- Wires leave a metal tube in the middle of a robot's wrist joint and bend aside. This piece protects them at the tube's mouth.
- Tube: bore Ø10, square end with a small chamfer, Ø12 outside.
- Bundle: four PTFE-insulated wires, about 2.1 mm thick together, lying loose.
- Motion: the joint turns 360° each way, so the bundle twists, slides and rubs at the mouth for the arm's whole life.
- It must stay in place without tools or added parts, and must not narrow the way below 7 mm.
- Dry, warm, no oil.
- Yearly need: 4,500.

The wires rub here at every move, so the surface must be smooth, slippery and free of edges. Acetal gives that without grease, and 4,500 a year pay for a small mould.

The mouth is rounded with R1.6, which leaves a 0.4 mm flat on the collar's 2 mm width. The collar, Ø12 × 1 mm, covers the tube's end and stops the bush at its depth.

The shank is 7 mm long and Ø10.1, so it presses into the Ø10 bore with 0.1 mm of grip; acetal is elastic enough to take that. A 0.3 mm chamfer starts it.

The bore is Ø8 near the mouth and widens by nearly 2° a side toward the inner end. That is the mould's draft. At the inner end the bush still stands 0.8 mm proud of the tube's bore, and the wires slide and twist over its edge there. Left sharp, that edge would wear their insulation, so it is rounded with R0.4, which leaves a 0.1 mm flat of the 0.5 mm between bore and chamfer. The wall is still 0.8 mm thick where the chamfer begins.

The model, in CadQuery:

```python
"""Wrist wire bush."""

from math import radians, tan
import cadquery as cq

EDGE = 0.3
DRAFT = 2
BUSH_WALL, BUSH_HEAD, BUSH_LENGTH, BUSH_GRIP, BUSH_BELL = 1, 1, 7, 0.1, 1.6
BUSH_END = 0.4  # rounds the inner end, which stands proud of the tube's bore
tube_bore = 10

shank, bore = (tube_bore + BUSH_GRIP) / 2, tube_bore / 2 - BUSH_WALL
head = bore + 2 * BUSH_WALL
bush = (
    cq.Workplane("XZ")
    .polyline([
        (bore, -BUSH_HEAD),
        (head, -BUSH_HEAD),
        (head, 0),
        (shank, 0),
        (shank, BUSH_LENGTH - EDGE),
        (shank - EDGE, BUSH_LENGTH),
        (bore + BUSH_LENGTH * tan(radians(DRAFT)), BUSH_LENGTH),
    ])
    .close()
    .revolve(360, (0, 0, 0), (0, 1, 0))
)
bush = bush.faces("<Z").edges(cq.selectors.RadiusNthSelector(0)).fillet(BUSH_BELL)
bush = bush.faces(">Z").edges(cq.selectors.RadiusNthSelector(0)).fillet(BUSH_END)

result = bush
```
